A short shaft is wanted to carry a stepper's torque, 0.42 N m at stall, from a flexible coupling into a gearbox's worm. The worm has a 9 mm bore, 21 mm deep, with a keyway for a 3 × 3 × 16 mm parallel key. The coupling starts 17 mm beyond the worm's mouth; its bore is 8 mm and 8 mm deep, with an M4 set screw 4 mm in. The coupling takes up 0.2 mm of offset. The shaft runs at up to 600 rpm inside a 22 mm bore, in clean, dry surroundings. One is used in each of 300 machines a year.

Strength doesn't size this shaft: 0.42 N m puts only 93 N on the key at a 4.5 mm radius. The two bores fix the ends, so I turn 8.98 mm for the worm and 7.98 mm for the coupling, from C45, and blacken it against rust.

Between them is a 12 mm collar, 16 mm long. Its coupling end seats against the hub and sets the shaft's place. Its other end stops 1 mm short of the worm, so the two shoulders can't fight each other and no thrust passes into the worm. The 20 mm stub enters the worm by 19 mm and stays 2 mm off the bottom.

The keyseat is milled 16 mm long and 1.8 mm deep, closed at both ends to keep the key in place. A 7 mm flat, 3.5 mm from the axis, gives the set screw a face to press on. The run-out between the two ends is left to the coupling.

CAD program (OpenSCAD, mm):

```openscad
/* Input shaft. */

$fn = 96;

EDGE = 0.5;
FLANGE_X = 45;
WORM_BORE = 9;
WORM_END = 42;
IN_KEY = [3, 16, 1.8];  // width, length, seat
DISC_T = 10;
FIT = 0.04;
MOUNT_X = FLANGE_X + DISC_T;
COUPLING_HUB = 8;
COUPLING_BORE = 8;
COUPLING_FLAT = 3.5;
COUPLING_X = MOUNT_X + 4;
INPUT_D = 12;
STUB_L = 20;
FLAT_L = 7;
INPUT_X = WORM_END - STUB_L + 1;  // one shoulder stands 1 off the worm, the other seats on the coupling
INPUT_L = COUPLING_X + COUPLING_HUB - INPUT_X;
eps = 0.01;

module shaft() {
    worm_r = (WORM_BORE - FIT / 2) / 2;
    body_r = INPUT_D / 2;
    coupling_r = (COUPLING_BORE - FIT / 2) / 2;
    shoulder = INPUT_L - COUPLING_HUB;

    rotate_extrude()
        polygon([
            [0, 0],
            [worm_r - EDGE, 0],
            [worm_r, EDGE],
            [worm_r, STUB_L],
            [body_r - EDGE, STUB_L],
            [body_r, STUB_L + EDGE],
            [body_r, shoulder - EDGE],
            [body_r - EDGE, shoulder],
            [coupling_r, shoulder],
            [coupling_r, INPUT_L - EDGE],
            [coupling_r - EDGE, INPUT_L],
            [0, INPUT_L]
        ]);
}

module keyway() {
    width = IN_KEY[0];
    length = IN_KEY[1];
    seat = IN_KEY[2];

    translate([0, WORM_BORE / 2 - seat + width, STUB_L / 2])
        rotate([90, 0, 0])
            linear_extrude(width)
                hull()
                    for (side = [-1, 1])
                        translate([0, side * (length - width) / 2])
                            circle(d = width);
}

module coupling_flat() {
    translate([-COUPLING_BORE / 2, COUPLING_FLAT, INPUT_L - FLAT_L])
        cube([COUPLING_BORE, 1, FLAT_L + eps]);
}

difference() {
    shaft();
    keyway();
    coupling_flat();
}
```
